- Two jobs at the tail of an underwater crawler: anchor for the tether, and counterweight to a head at the front. At least 1 kg is wanted.
- Datum: the hull's rear face and its lower edge. The face is 82 wide and 15.5 high, with two M5 threads at ±18, 9.5 up.
- A caster swings underneath, so nothing may hang below the datum.
- The tether's grip loops through a 5 mm eye about 10 aft and 53.5 up, on either side, 29.5 from the middle. It pulls aft with 900 N.
- An end cover screws on from behind, with M5 threads at ±33, 28.5 up.
- A small lamp may be added on each side: M2.5 screws 25 and 41 aft, 29.5 from the middle.
- 150 a year, in water.

The weight is wanted here, so I make it solid. A block of 82 x 37.5 x 49 in 316 comes to about 1.2 kg; in aluminium it would be 0.4. It is milled from bar, with no cavities.

Two tabs, 8 thick and 19 long, rise from the top with the 5 mm eyes. At the root of one, 900 N with a lever of 10 gives 9 N m on 481 mm³, or 19 MPa. The low pads for the lamps run on under the tabs and shorten that lever.

The harder place is the hull joint, as the pull acts far above the two screws. Their holes run right through the block and are counterbored 7 deep, which leaves 42 under the heads: long screws that stretch and keep their preload. The cover's two screws come from the front, above the hull's face, so the cover shows no heads.

The part in build123d (millimetres):

```python
"""Tail block. Solid stainless steel: it anchors the tether, and is the counterweight to the head.

x runs across from the middle, y up and z aft from the hull's rear face; the face's lower edge lies at y = 182.5.
"""

import math
from build123d import *

PITCH = {2: 0.4, 2.5: 0.45, 3: 0.5, 4: 0.7, 5: 0.8, 6: 1, 8: 1.25, 10: 1.5, 12: 1.5, 16: 1.5, 48: 1.5}
TAP_DRILL = {2: 1.6, 2.5: 2.05, 3: 2.5, 4: 3.3, 5: 4.2, 6: 5, 8: 6.8, 10: 8.5, 12: 10.5, 16: 14.5, 48: 46.5}
CLEAR = {2: 2.3, 2.5: 2.8, 3: 3.4, 4: 4.5, 5: 5.5, 6: 6.6, 8: 9}
TAIL_Z0 = 182.5
TAIL_HALF = 41
TAIL_L = 49
TAIL_TOP = 220
TAIL_CORNERS, TAIL_PAD_Z, TAIL_GRIP = (3, 6), 226, 42  # the last is the length under the tail screws' heads
TAIL_SCREWS, TAIL_COVER_SCREWS = (18, 192), (33, 211)
TAB_X, TAB_T, TAB_L, TAB_Z, SHACKLE_AT = 25.5, 8, 19, 244, (10, 236)
TAIL_RIB, TAIL_PAD_HOLES = (6, 25), [(s * 29.5, z) for s in (1, -1) for z in (25, 41)]
TAB_RIB, TAIL_PAD_LOBE, TAIL_PAD_END = (11, 14.5), (18.5, 28, 38), 45  # the inner end of each, then its places aft
SIDES = (1, -1)
SUB = Mode.SUBTRACT


def facing(at, way, x_dir=None):
    """The place at a point whose z looks along way."""
    return Location(Plane(origin=at, x_dir=x_dir, z_dir=way))


def across(side, x, y, z):
    """A place x from the centre plane on that side, looking outward."""
    return facing((side * x, y, z), (side, 0, 0), (0, side, 0))


def up(z):
    return Pos(0, 0, z)


def turned(*points):
    """Half a section through (radius, z), to be revolved about Z."""
    return Plane.XZ * Face(Wire.make_polygon([Vector(r, z) for r, z in points]))


def outline(*corners):
    """A polygon through (x, y), or (x, y, radius) where a corner is rounded."""
    with BuildSketch(mode=Mode.PRIVATE) as sketch:
        Polygon(*[c[:2] for c in corners], align=None)
        for x, y, r in (c for c in corners if len(c) > 2):
            fillet(sketch.vertices().sort_by_distance((x, y, 0))[0], r)
    face = sketch.face()
    return face if face.normal_at().Z > 0 else -face


def between(face, z0, z1, place=Location(), mode=Mode.ADD):
    """Extrudes a flat outline from z0 to z1 of a place."""
    return extrude(place * up(z0) * face, amount=z1 - z0, dir=Plane(place).z_dir, mode=mode)


def block(x0, x1, y0, y1, z0, z1, mode=Mode.ADD):
    with Locations(((x0 + x1) / 2, (y0 + y1) / 2, (z0 + z1) / 2)):
        Box(abs(x1 - x0), abs(y1 - y0), abs(z1 - z0), mode=mode)


def drill(places, *points):
    add([place * Solid.revolve(turned(*points), 360, Axis.Z) for place in places], mode=SUB)


def hole(places, d, depth):
    drill(places, (0, 0), (d / 2, 0), (d / 2, -depth), (0, -depth))


def tapped(places, m, depth):
    """A blind thread; the tap drill goes two pitches further."""
    r, floor = TAP_DRILL[m] / 2, -depth - 2 * PITCH[m]
    drill(places, (0, 0), (m / 2, 0), (m / 2, -depth), (r, -depth), (r, floor), (0, floor - r * math.tan(math.radians(20))))


def at(points, z=0, place=Location()):
    return [place * Pos(x, y, z) for x, y in points]


def tail_section(inset=0):
    x, z0, z1 = TAIL_HALF - inset, TAIL_Z0 + inset, TAIL_TOP - inset
    return outline((x, z0, TAIL_CORNERS[0]), (x, z1, TAIL_CORNERS[1]), (-x, z1, TAIL_CORNERS[1]), (-x, z0, TAIL_CORNERS[0]))


def tail_pad(side):
    """The pad for a tail lamp, which runs on under the shackle's tab to its rib; y runs aft."""
    (rib, rib_y), (lobe, y0, y1), outer, r = TAB_RIB, TAIL_PAD_LOBE, TAB_X + TAB_T, 3.3
    corners = [(outer, 0), (outer, TAIL_PAD_END, 3), (TAB_X, TAIL_PAD_END, 3), (TAB_X, y1, r), (lobe, y1, r), (lobe, y0, r), (TAB_X, y0, r), (TAB_X, TAB_L, r), (rib, TAB_L), (rib, rib_y), (TAB_X, rib_y, r), (TAB_X, 0)]
    return outline(*[(side * c[0], *c[1:]) for c in corners])


r, length = TAIL_RIB[0] / 2, TAIL_RIB[1]
with BuildPart() as tail:
    between(tail_section(), 0, TAIL_L)
    between(outline((r, 0), (r, length, r - 0.5), (-r, length, r - 0.5), (-r, 0)), -TAIL_PAD_Z, 1 - TAIL_TOP, Location(Plane.XZ))
    for s in SIDES:
        block(s * TAB_X, s * (TAB_X + TAB_T), TAIL_TOP - 1, TAB_Z, 0, TAB_L)  # tabs for a shackle
        between(tail_pad(s), -TAIL_PAD_Z, 1 - TAIL_TOP, Location(Plane.XZ))
    for d, depth in ((CLEAR[5], TAIL_L), (10, TAIL_L - TAIL_GRIP)):
        hole(at([(s * TAIL_SCREWS[0], TAIL_SCREWS[1]) for s in SIDES], TAIL_L), d, depth)
    hole(at([(s * TAIL_COVER_SCREWS[0], TAIL_COVER_SCREWS[1]) for s in SIDES], TAIL_L), CLEAR[5], TAIL_L)
    hole([across(1, TAIL_HALF, SHACKLE_AT[1], SHACKLE_AT[0])], 5, 2 * TAIL_HALF)
    tapped([facing((x, TAIL_PAD_Z, z), (0, 1, 0)) for x, z in TAIL_PAD_HOLES], 2.5, 4)

result = tail.part
```
